Owners turn this part, bare-handed or gloved, to set a mower's height of cut in eight steps of 45°; it sits outdoors in a round opening 68 mm across, and must survive a twist of 3 N m. From the panel's surface, z up, it fits an upright 8 mm shaft that ends at z = -5.5, with a flat 2 mm from its axis from z = -24 up and a tapped M3 cross hole, square to the flat, at z = -18.5; a fixed bearing with its clip reaches up to z = -27. A ball plunger at z = -10, its face 33.3 mm from the axis, pushes a 6.5 mm ball inward with 6 to 13 N and up to 1.9 mm out, and must hold each step; there it stands, seen from above, 13° anticlockwise of the way the flat faces, or a multiple of 45° on from that; 30,000 a year.

The knob is ASA, for sun and touch. Its disc is 66 mm across, 1 mm clear of the opening. Three lobes rise 16 mm above it, so a wet glove turns it by shape and not by friction.

Below the disc an apron hangs past the plunger, with eight flutes for the ball. In a flute the ball still stands 1.5 mm out, where its spring gives 6 + 7 × 0.4 / 1.9 = 7.5 N. The flanks stand at 45° and the ball's centre 35 mm from the axis, so this holds with about 0.26 N m before friction, yet a hand overcomes it easily.

A 14 mm hub takes the shaft's flat over 17.5 mm and has a seat for the M3 cross screw, which stops the knob lifting off. The flat is the weak spot: 3 N m presses it with 3 × 3,000 / (17.5 × 3.46²) = 43 MPa even if its whole length bears, close to ASA's yield. At first only the top 4 mm bears, as the seat widens by 0.14 mm toward its foot; there the ASA, at 45 MPa, yields from 45 × 4 × 3.46² / 3 = 720 N mm, or 0.7 N m. The cross screw shares the load once the play is taken up, and this has to be proved by test. The lobes are hollow with 2 mm walls, and one slide forms the screw's seat.

CAD program (build123d, mm):

```python
"""Height knob. z = 0 is the disc's underside, 1 mm above the panel's surface, and the shaft's flat faces +x.

KNOB_Z and the other constants for places along the axis are heights on the mower, where the panel's surface lies at 191.5.
"""

import math
from build123d import *

DRAFT = 1
RIB_DRAFT = 0.6
LEAD_IN = 0.5
WALL = 3  # of the apron
THIN_WALL = 2.4  # only sets the cove's radius
THIN_COVE = THIN_WALL / 2
CLEAR = {2.9: 3.2, 3: 3.4, 3.5: 3.9, 4.2: 4.6}
SHAFT_D = 8
LEVELS = 8
KNOB_Z = 192.5
KNOB_R = 33
KNOB_HEIGHT = 18.5
KNOB_POSE = -13
KNOB_HUB, KNOB_FOOT_Z, KNOB_SCREW_Z, APRON_Z = 14, 168.5, 173, 177.5
DETENT_Z = 181.5
DETENT_DROP = 1.1
PLUNGER_BALL = 6.5
APRON_R = KNOB_R - (KNOB_Z - DETENT_Z) * math.tan(math.radians(RIB_DRAFT))
SHAFT_FLAT = 2
CAM_SHAFT_TOP = 186


def slope(degrees):
    return math.tan(math.radians(degrees))


def polar(r, degrees, x=0, y=0):
    return x + r * math.cos(math.radians(degrees)), y + r * math.sin(math.radians(degrees))


def outline(corners, z=0, inset=0):
    """The closed wire through corners (x, y, radius), moved inward by inset."""
    points = [Vector(c[0], c[1], z) for c in corners]
    way = math.copysign(1, sum(a.cross(b).Z for a, b in zip(points, points[1:] + points[:1])))
    turns = []
    for k, (p, corner) in enumerate(zip(points, corners)):
        a, b = (p - points[k - 1]).normalized(), (points[(k + 1) % len(points)] - p).normalized()
        p = p + Vector(-a.Y - b.Y, a.X + b.X) * (way * inset / (1 + a.dot(b)))
        r = corner[2] if len(corner) > 2 else 0
        r = r and max(r - inset * math.copysign(1, way * a.cross(b).Z), 0.3)
        half = math.acos(a.dot(b)) / 2
        turns.append((p - a * (r * math.tan(half)), p + (b - a).normalized() * (r / math.cos(half) - r), p + b * (r * math.tan(half)), r))
    edges = []
    for turn, following in zip(turns, turns[1:] + turns[:1]):
        if turn[3]:
            edges.append(Edge.make_three_point_arc(*turn[:3]))
        edges.append(Edge.make_line(turn[2], following[0]))
    return Wire(edges)


def slab(corners, z0, z1, inset=0, draft=DRAFT, on=Plane.XY):
    """A drafted extrusion that narrows from z0 to z1."""
    return Solid.make_loft([on * outline(corners, z0, inset), on * outline(corners, z1, inset + abs(z1 - z0) * slope(draft))], ruled=True)


def post(x, y, z0, z1, d, draft=DRAFT, on=Plane.XY):
    """A round boss or core pin, d across at z0, that narrows toward z1."""
    base = Plane(on.from_local_coords((x, y, z0)), z_dir=on.z_dir * (z1 - z0))
    high = abs(z1 - z0)
    return Solid.make_cone(d / 2, d / 2 - high * slope(draft), high, base) if draft else Solid.make_cylinder(d / 2, high, base)


def hole(x, y, z0, z1, d, on=Plane.XY):
    return post(x, y, z0, z1, d, 0, on)


def turned(points):
    """A half section (r, z), revolved about z."""
    with BuildPart() as body:
        with BuildSketch(Plane.XZ):
            Polygon(*points, align=None)
        revolve(axis=Axis.Z)
    return body.part


def ring_of(shape, count, start=0):
    return [shape.rotate(Axis.Z, start + 360 * k / count) for k in range(count)]


def block(x0, x1, y0, y1, z0, z1):
    return Solid.make_box(abs(x1 - x0), abs(y1 - y0), abs(z1 - z0), Plane((min(x0, x1), min(y0, y1), min(z0, z1))))


END_VIEW = Plane.YZ  # sketched in y, z


def sharp_edges(body, inside=True):
    """The edges in which two faces meet in a sharp inside corner, or else in an outside one."""
    met, sharp = {}, ShapeList()
    for face in body.faces():
        for edge in face.edges():
            normal = face.normal_at(edge @ 0.5) if edge.length > 1e-3 else Vector()
            turn = normal.cross(met.setdefault(edge, normal)).dot(edge % 0.5) if normal.length else 0
            if turn * (-1 if inside else 1) > 0.3:
                sharp.append(edge)
    return sharp


def at_height(edges, *heights):
    return [edge for edge in edges if any(all(abs((edge @ t).Z - z) < 0.1 for t in (0, 0.5, 1)) for z in heights)]


def closed(*edges):
    """The edges joined into a loop by straight lines."""
    gaps = [(a @ 1, b @ 0) for a, b in zip(edges, edges[1:] + edges[:1])]
    return Wire([e for edge, (p, q) in zip(edges, gaps) for e in [edge] + ([Edge.make_line(p, q)] if (p - q).length > 1e-4 else [])])


def d_prism(*rows):
    """Round with one flat, through rows of z, diameter and the flat's distance from the axis."""
    wires = []
    for z, d, x in rows:
        y = math.sqrt(d * d / 4 - x * x)
        wires.append(closed(Edge.make_three_point_arc((x, y, z), (-d / 2, 0, z), (x, -y, z))))
    return Solid.make_loft(wires, ruled=True)


def d_bore(flat, *rows):
    """The shaft's seat, through rows of z and how much it widens there."""
    return d_prism(*((z, SHAFT_D + 0.1 + 2 * more, flat + 0.05 + more) for z, more in rows))


def knob_body(wall):
    lobes = []
    for k in range(3):
        lobes += [(*polar(KNOB_R - 1, 120 * k - 11), 4.8), (*polar(KNOB_R - 1, 120 * k + 11), 4.8), (*polar(13.5, 120 * k + 60), 14)]
    foot = ((-2, 0.1),) if wall else ((1.6, -1.3), (3.4, -0.3), (5.5, 0.25))
    rows = (*foot, (KNOB_HEIGHT - 4 - wall / 2, 0.9), (KNOB_HEIGHT - 1.2 - 0.85 * wall, 2 - wall / 4), (KNOB_HEIGHT - wall, 4.2 - wall * 0.75))
    return Solid.make_loft([outline(lobes, z, wall + inset) for z, inset in rows], ruled=True)


def knob_screw_hole():
    return hole(0, KNOB_SCREW_Z - KNOB_Z, 0, -KNOB_R - 20, CLEAR[3], END_VIEW)


foot, apron, seat, screw = (z - KNOB_Z for z in (KNOB_FOOT_Z, APRON_Z, CAM_SHAFT_TOP, KNOB_SCREW_Z))
top, inside = KNOB_HEIGHT - 1, KNOB_R - WALL
floor = APRON_R - DETENT_DROP - 0.3
flank = PLUNGER_BALL * (math.sqrt(2) - 1) / 2 - 0.3  # half the floor of a flute whose flanks, at 45 degrees, touch the ball
flute = [(floor, -flank), (floor + 3, -flank - 3), (floor + 3, flank + 3), (floor, flank)]
with BuildPart() as knob:
    add(turned([(0, 0), (KNOB_R, 0), (KNOB_R - 0.05, 1.6), (KNOB_R - 2, 2.6), (0, 2.6)]))
    add(knob_body(0))
    with Locations((0, 0, KNOB_HEIGHT)), PolarLocations(KNOB_R - 8.5, 3):
        Hole(1.4, 0.5)
    add(block(11, KNOB_R - 12, -0.5, 0.5, KNOB_HEIGHT - 0.4, KNOB_HEIGHT), mode=Mode.SUBTRACT)  # the pointer
    # an apron with a flute for each level, in which the panel's ball plunger catches
    add(post(0, 0, 0, apron, 2 * KNOB_R, RIB_DRAFT) - post(0, 0, apron - 1, 1, 2 * inside + 0.4))
    fillet(at_height(sharp_edges(knob.part), 0), THIN_COVE)
    add(knob_body(2), mode=Mode.SUBTRACT)
    add(ring_of(slab(flute, DETENT_Z - KNOB_Z + 5, apron - 1, 0.05, -RIB_DRAFT), LEVELS, -KNOB_POSE), mode=Mode.SUBTRACT)
    # the hub, keyed by the shaft's flat and held by a cross screw
    add(d_prism((foot, KNOB_HUB - 0.9, SHAFT_FLAT + 2.5), (top, KNOB_HUB, SHAFT_FLAT + 3)))
    add([d_bore(SHAFT_FLAT, (foot, 0.14 + LEAD_IN), (foot + LEAD_IN, 0.14), (seat - 4, 0), (seat, 0)), post(-1, 0, seat - 1, KNOB_HEIGHT - 2, 5.8)], mode=Mode.SUBTRACT)
    add([knob_screw_hole() & hole(0, 0, foot, 0, KNOB_HUB + 2), hole(0, screw, 1 - KNOB_HUB / 2, -KNOB_HUB, 6.2, END_VIEW)], mode=Mode.SUBTRACT)

result = knob.part
```
